- Stays on a cinema camera, so that camera and plate come off a robot arm together.
- Datum: the robot's tool axis, with x toward the lens.
- Below: the camera's flat top, with four M4 threads, 10 mm deep, on 56 × 44 mm. Their middle is at x = 8.
- Above: a flat carrier plate, 164 × 76 mm. Its four M5 × 16 screws come from above on 116 × 36 mm, and their tips reach 11.5 mm below its underside. Nothing may stand proud between the two plates.
- Stay within the carrier's outline.
- Load: a camera rig of up to 16 kg in any position, and 970 N of pull along the tool axis in a hard stop.
- Used on set, with frequent changes and some spray; must not shine.
- Quantity: 100 a year.

Two screw patterns have to share one plate, each tightened from the same side at a different time. The plate is milled from 6061 and anodised dark, at 128 × 64 × 13 mm.

The thickness follows from the screws. The M5 tips reach in 11.5 mm, so 13 mm keeps them off the camera and lets the thread run right through.

The M4 heads sit in counterbores 5 mm deep, 1 mm below the surface, so the carrier lies flat on top. That leaves 8 mm under each head, and an M4 × 16 screw enters the camera by 8 of its 10 mm. The pull of 970 N runs 8 mm behind the middle of the M4 pattern, so the two rear screws take 970 × 36 / 56 / 2 = 312 N each and the two front ones 173 N, which is little for an M4.

The M5 holes lie outside the M4 pattern along the length, so the carrier's screws can be undone without touching those in the camera.

The model, in build123d:

```python
"""Top plate."""

from dataclasses import dataclass
from build123d import *

PITCH = {3: 0.5, 4: 0.7, 5: 0.8, 6: 1, 6.35: 1.27, 8: 1.25, 10: 1.5, 12: 1.75, 18: 1.5, 20: 2.5}
CLEARANCE = {3: 3.4, 4: 4.5, 5: 5.5, 6: 6.6, 8: 9, 10: 11, 12: 13.5, 20: 22}
HEAD = {3: 5.5, 4: 7, 5: 8.5, 6: 10, 8: 13, 10: 16, 12: 18}
TOP_PLATE = (128, 64, 13)
X, Y, Z = Vector(1, 0, 0), Vector(0, 1, 0), Vector(0, 0, 1)
UNDER = (Align.CENTER, Align.CENTER, Align.MAX)


def facing(normal, x=0, y=0, z=0):
    """The plane through a point that looks along a normal; its x is the piece's x, or its y on a plane across x."""
    return Plane((x, y, z), Y if abs(normal.X) > 0.99 else X, normal)


def grid_of(width, height, centre=(0, 0)):
    return tuple((centre[0] + i * width / 2, centre[1] + j * height / 2) for i, j in ((1, 1), (-1, 1), (-1, -1), (1, -1)))


@dataclass(frozen=True)
class Holes:
    """A pattern of holes that go into a plane. thread: its depth; sink: a counterbore's diameter and depth; cone: a 90 degree countersink's diameter."""
    plane: Plane
    points: tuple
    d: float
    depth: float
    thread: float = 0
    sink: tuple = ()
    reamed: bool = False
    fine: float = 0
    cone: float = 0

    @property
    def pitch(self):
        return self.fine or PITCH[self.d]

    @property
    def drill(self):
        return round(self.d - self.pitch + 0.01, 1) if self.thread else self.d

    def cut(self):
        for d, depth in ((self.drill, self.depth), (self.d, self.thread), self.sink or (0, 0)):
            if depth:
                with Locations(*self.places()):
                    Cylinder(d / 2, depth, align=UNDER, mode=Mode.SUBTRACT)
        if self.cone:
            with Locations(*self.places()):
                Cone(self.d / 2, self.cone / 2, (self.cone - self.d) / 2, align=UNDER, mode=Mode.SUBTRACT)

    def places(self, down=0):
        return [self.plane.location * Pos(x, y, -down) for x, y in self.points]

    def threads(self):
        return [{"male": False, "d": self.d, "pitch": self.pitch, "from": tuple(a.position), "to": tuple(b.position)}
                for a, b in zip(self.places(), self.places(self.thread))]


def passing(plane, points, screw, depth, sunk=0):
    """Clearance holes for cap screws, counterbored if sunk."""
    return Holes(plane, points, CLEARANCE[screw], depth, sink=(HEAD[screw] + (0.5 if screw < 6 else 1), sunk) if sunk else ())


def plate(length, width, thickness, corner, cuts=None):
    """A plate with round corners that stands on z = 0, with what is cut into it."""
    with BuildPart() as part:
        with BuildSketch():
            RectangleRounded(length, width, corner)
        extrude(amount=thickness)
        for feature in (cuts or {}).values():
            feature.cut()
    return part.part


PLATE_CORNER = 3
RIG_POINTS, CAMERA_POINTS = grid_of(116, 36), grid_of(56, 44, (8, 0))
TOP_PLATE_CUTS = {
    "plate threads": Holes(facing(Z, z=TOP_PLATE[2]), RIG_POINTS, 5, TOP_PLATE[2], TOP_PLATE[2]),
    "camera screws": passing(facing(Z, z=TOP_PLATE[2]), CAMERA_POINTS, 4, TOP_PLATE[2], 5),
}

result = plate(*TOP_PLATE, PLATE_CORNER, TOP_PLATE_CUTS)
```
